- Job: passes the base motor's torque into the resin turret of a desktop robot arm. One per arm, 300 arms a year.
- Datum: table z 0, on the vertical axis.
- Motor horn below: Ø20, top face at z 78, four M2 threads 3 mm deep on a 14 mm circle.
- Fixed deck round the horn: top face at z 76.5, with a hole of Ø21. This piece turns above it and must not touch it.
- Turret above: flat seat at z 84, in a round bed of Ø33.2 that opens downwards at z 82. Eight resin pegs of Ø3 stand in it on a 27 mm circle, 1.9 mm long. A hole of Ø21 over the seat gives a key access from above.
- A separate large bearing centres the turret and takes all tipping.
- A coiled lead winds round this piece below z 82 and needs everything outside Ø23.
- Torque: 2.9 N m at the motor's stall, both ways.

Torque is the whole job: 2.9 N m from four small screws into resin. Aluminium 6061-T6 takes the screws metal on metal, and a wide flange passes the torque on. The piece is round, so it is turned, then drilled.

The flange is 33 mm across and 2 mm thick, with eight 3.2 mm holes that are bonded over the pegs. Each peg carries 2.9 / (8 × 0.0135) = 27 N, about 5 MPa on its side. Below it the body narrows to 22 mm, which leaves the coiled lead its room.

The underside has a recess 1 mm deep and 20.3 mm wide for the horn. That is 0.3 mm loose on purpose: the bearing already centres the turret, and a tight fit would make horn and bearing fight. Four M2 screws go in from above, with their heads in counterbores 3 mm deep over 3 mm of metal.

The model, in CadQuery:

```python
"""Turret hub. The base motor's horn is screwed to it, metal on metal; the bearing centres it. Its underside, 77 above the table, is on z = 0 here."""

import cadquery as cq

BOND = 0.2
SEAT = 0.3
M2 = (2.4, 4.2, 3, 3)
HORN_D = 20
HORN_H = 4.5
HORN_PCD = 14
PILOT = 1
DRIVE_D = 33
PEG_D = 3
PEG_PCD = 27
PEG_COUNT = 8
DECK_Z = 73.5
HUB_D = 22
HUB_SCREW_Z = 81
COIL_ROOF_Z = 82
HUB_TOP = 84
HUB_Z = DECK_Z + HORN_H - PILOT

hub = (
    cq.Workplane("XY")
    .circle(HUB_D / 2)
    .extrude(COIL_ROOF_Z - HUB_Z)
    .faces(">Z")
    .workplane()
    .circle(DRIVE_D / 2)
    .extrude(HUB_TOP - COIL_ROOF_Z)
    .faces(">Z")
    .edges()
    .chamfer(0.2)
)
hub = (
    hub.faces("<Z")
    .workplane()
    .hole(HORN_D + SEAT, PILOT)
    .faces("<Z")
    .edges(cq.selectors.RadiusNthSelector(0))
    .chamfer(0.2)
)
hub = (
    hub.faces(">Z")
    .workplane()
    .polarArray(HORN_PCD / 2, 45, 360, 4)
    .cboreHole(M2[0], M2[1], HUB_TOP - HUB_SCREW_Z)
)
hub = (
    hub.faces(">Z")
    .workplane()
    .polarArray(PEG_PCD / 2, 180 / PEG_COUNT, 360, PEG_COUNT)
    .hole(PEG_D + BOND)
)

result = hub
```
